A small centrifuge's motor hangs under its bowl, and its shaft comes up through the floor. If a tube leaks or someone spills, the liquid must stay out of the motor: the bowl should hold at least 100 ml first.

Datum: the underside of the bowl's floor, on the shaft's axis. The floor is 2 mm aluminium with a 26 mm hole, and the bowl is 114 across inside. The motor's face is held 1.2 below the floor by four M4 screws on a 27 mm square. Their heads lie in the bowl, on nylon sealing washers. Its centring boss is 21.9 across and 2 high. The shaft is 12 across up to the rotor, whose underside is 20 above the datum. It turns at 4,000 rpm.

Water, buffer and 70% alcohol will lie in the bowl. Make 900 a year.

A lip running on the shaft would wear and heat up at 4,000 rpm, so this seal does not touch it. The boot is a chimney: liquid would have to rise over its top to reach the motor.

The neck ends just over 1 mm under the rotor, about 16.5 above the bowl's floor. Up to there the bowl holds π/4 x 114² x 16.5 = 168 ml, or about 160 ml after the neck. The bore narrows to 13.5, leaving 0.75 round the shaft.

At the foot, a flange 50 across and 1.5 thick is squeezed by a fifth, to 1.2, between motor and floor. The four screws pass through it in 4.2 holes. A 26 mm step fills the hole in the floor, and a 22 mm recess fits over the motor's boss.

EPDM withstands water and alcohol. Neck and bore taper, so the boot leaves its mould easily.

The model, in OpenSCAD:

```openscad
// Motor boot. Squeezed by a fifth between motor and bowl. Its neck ends under the rotor, so the bowl holds about 160 ml.
// z = 0 is the flange's underside, on the motor's face: 1.5 below the brief's datum as moulded, 1.2 once squeezed.
// BOWL_Z and ROTOR_Z are heights in the whole machine; only their difference counts here.

$fn = 96;

BOWL_Z = 120;
GASKET_T = 1.5;
PILOT = 26;
SERVO_HOLES = 27;
ROTOR_Z = 140;

neck = ROTOR_Z - BOWL_Z;
eps = 0.01;

// Revolves a profile of (diameter, z) about Z.
module turned(points) {
    rotate_extrude()
        polygon([for (p = points) [p[0] / 2, p[1]]]);
}

difference() {
    turned([
        [22, 0], [50, 0], [50, GASKET_T], [PILOT, GASKET_T], [PILOT, 4.5],
        [17.5, 9], [17, neck], [13.5, neck], [14, 7.5], [22, 3]
    ]);

    for (x = [-1, 1], y = [-1, 1])
        translate([x * SERVO_HOLES / 2, y * SERVO_HOLES / 2, -eps])
            cylinder(d = 4.2, h = GASKET_T + 2 * eps);
}
```
